- Carries the undriven side of a hinge in a small humanoid robot, at both knees and both shoulders.
- Datum: a flat face with an M3 thread on the hinge axis. The part is fixed to this face.
- A 2 mm cheek turns about the axis. Its inner face is 3 mm from the datum.
- In the cheek sits a flanged ball bearing, 5 x 10 x 3. Its flange, 11.2 across and 0.6 thick, lies on the cheek's outside, so the bearing ends 5.6 from the datum.
- Radial load at the bearing: up to 130 N at the knee.
- Must be removable from outside with a hex key. Carpet fluff should be kept off the bearing.
- 20 a year.

One turned piece of 6061-T6 does three jobs: journal, shoulder and cover. The journal is 5.6 mm long and stands on the fixed face, so the M3 screw clamps the cap and not the bearing. It is 0.01 mm under 5 mm, which lets the inner ring slide on by hand.

With a 3.2 mm bore the journal's wall is only 0.9 mm, and at the face a 0.3 mm chamfer would leave 0.6 mm. At 130 N, 4.1 mm from the face, it would bend there at 130 x 4.1 / 6.0 = 89 MPa. Only the screw's pull holds it to the face: at a friction of 0.15 the cap slips below 130 / 0.15 = 870 N. At the knee, 0.6 N m on the screw would give about 1000 N. That would press the journal's end at 1000 / 7.1 = 141 MPa, more than the 89, so the joint would stay shut. The end's edge would then bear 141 + 89 = 230 MPa, only just below the alloy's 240. But a torque sets the pull only to about 30%: at 700 N the cap would slip, and at 1300 N the edge would bear 1300 / 7.1 + 89 = 272 MPa and yield. So the chamfer at the face is only 0.1 mm, which leaves 0.8 mm of wall, and the knee's screw is tightened to 0.75 N m. The end then bends at 130 x 4.1 / 8.6 = 62 MPa, and the pull is 1250 N, give or take 375. At the least, 875 N, the cap still holds; at the most, 1625 N, the edge bears 1625 / 10.0 + 62 = 225 MPa.

A step 6.2 mm across and 0.2 mm high touches the inner ring only. Above it the head widens to 13 mm and covers the bearing's flange with a 0.2 mm gap, which keeps most fluff out on that side. The cap doesn't guard the bearing's inner side, which lies open in the 3 mm gap between the cheek and the fixed face. So a felt ring, 5 x 10 x 3, is laid in that gap before the cap goes in. The bearing stands 0.4 mm into the gap and presses the felt to 2.6 mm, so that it lies close on both sides. The screw head sinks into a 6 mm recess, 2 mm deep, and the rim is rounded at 2 mm so that it doesn't catch.

CAD program (CadQuery, mm):

```python
"""Long idler cap."""

import cadquery as cq

WALL = 2
CLEAR = {2: 2.2, 2.5: 2.7, 3: 3.2, 5: 5.3}
CAP_BEARING = (5, 10, 3)
CAP_FLANGE = (11.2, 0.6)
PUSH = 0.01
LEAD = 0.1                              # lead-in chamfer, small because the journal's end bears the screw's pull
CAP_D, CAP_HEIGHT, CAP_STEP, CAP_SEAT, CAP_RECESS = 13, 3, 0.2, 1, 6
LONG_GAP = 3                            # from the fixed face to the cheek; a felt ring lies in it, round the journal


def revolved(profile):
    return cq.Workplane("XZ").polyline(profile).close().revolve(360, (0, 0), (0, 1))


def cap_profile(gap):
    """z = 0 is the end of the journal."""
    journal, r, bore, sink = gap + WALL + CAP_FLANGE[1], (CAP_BEARING[0] - PUSH) / 2, CLEAR[3] / 2, CAP_RECESS / 2
    under, top = journal + CAP_STEP, journal + CAP_STEP + CAP_HEIGHT
    return [(bore, 0), (r - LEAD, 0), (r, LEAD), (r, journal), (r + 0.6, journal), (r + 0.6, under), (CAP_D / 2, under), (CAP_D / 2, top), (sink, top), (sink, under + CAP_SEAT), (bore, under + CAP_SEAT)]


CAP_EDGE = 2
gap = LONG_GAP

cap = (
    revolved(cap_profile(gap))
    .faces(">Z")
    .edges(cq.selectors.RadiusNthSelector(-1))
    .fillet(CAP_EDGE)
)

result = cap
```
